A low guard rail runs round three sides of a tea cabinet's worktop. At each front end it has to come down to the surface, and this part does that: two per cabinet, 600 a year. Heights are from the worktop.

- Rail: 30 wide and 32 high, with its top at 100. Its upper edges, the one at the front end included, are rounded to 5. Its front end is cut at 45°, sloping back and down from the upper front corner. The cut face has two 6 mm holes, 16 deep, 14 apart across the width and 21 below the rail's top.
- Worktop: two 6 mm holes, 16 deep, 14 apart front to back. Their midpoint is 16 behind the line of the rail's front end.
- Load: a hand pushing 100 N sideways at the top.
- Sleeves and hands brush past the front.
- Splashes of water; humidity from 30 to 70%.

The post continues the rail round a corner, so it takes the rail's section, 30 x 32 mm, and a matching 45° cut at the top. It is 100 mm high at the front and 68 mm at the back. I use cherry with the grain upright, so the push bends it along its fibres.

The foot stands on two 6 mm dowels. A 100 N sideways push at 100 mm tips the post about its lower edge, 15 mm from the dowels: 100 x 100 / 15 = 670 N, or 335 N each. Over 15 mm of glued dowel that is about 1.2 MPa. Two more dowels cross the mitre, because end grain alone glues poorly.

The front edges and the upper front corner are rounded to 5 mm for sleeves; the foot's edge stays square to sit tight on the worktop. Sawing, mitring, boring and one rounding cutter make it.

CAD program (FreeCAD, mm):

```python
"""Gallery post, lying along x: the foot is at x = -50, so the height above the worktop is x + 50. The front face is at y = 0 and the back at y = 32."""

import FreeCAD as App
import Part
from FreeCAD import Vector

END_GAP = 1
SMALL_DOWEL_D = 6
DOWEL_L = 30
GALLERY_H, GALLERY_W, GALLERY_T, GALLERY_R = 100, 30, 32, 5
GALLERY_MITRE_DOWELS, GALLERY_FOOT_DOWELS = ((21, -7), (21, 7)), (-7, 7)

dowel_depth = DOWEL_L / 2 + END_GAP

# Mitre face, with its normal pointing into the post
mitre_normal = Vector(-1, -1, 0)

member = Part.makeBox(
    GALLERY_H, GALLERY_T, GALLERY_W, Vector(-GALLERY_H / 2, 0, -GALLERY_W / 2)
)
front_edges = [
    e
    for e in member.Edges
    if e.CenterOfMass.y < 0.01 and e.CenterOfMass.x > -GALLERY_H / 2 + 0.01
]
member = member.makeFillet(GALLERY_R, front_edges)

waste = Part.Face(
    Part.makePolygon(
        [
            Vector(GALLERY_H * 1.5, -GALLERY_H, -GALLERY_W),
            Vector(GALLERY_H * 1.5, GALLERY_H, -GALLERY_W),
            Vector(-GALLERY_H / 2, GALLERY_H, -GALLERY_W),
            Vector(GALLERY_H * 1.5, -GALLERY_H, -GALLERY_W),
        ]
    )
).extrude(Vector(0, 0, 2 * GALLERY_W))

foot_holes = [
    Part.makeCylinder(
        SMALL_DOWEL_D / 2,
        dowel_depth,
        Vector(-GALLERY_H / 2, GALLERY_T / 2 + dy, 0),
        Vector(1, 0, 0),
    )
    for dy in GALLERY_FOOT_DOWELS
]

mitre_holes = [
    Part.makeCylinder(
        SMALL_DOWEL_D / 2,
        dowel_depth,
        Vector(GALLERY_H / 2 - y, y, z),
        mitre_normal,
    )
    for y, z in GALLERY_MITRE_DOWELS
]

result = member.cut(waste)
for hole in foot_holes + mitre_holes:
    result = result.cut(hole)

Part.show(result)
```
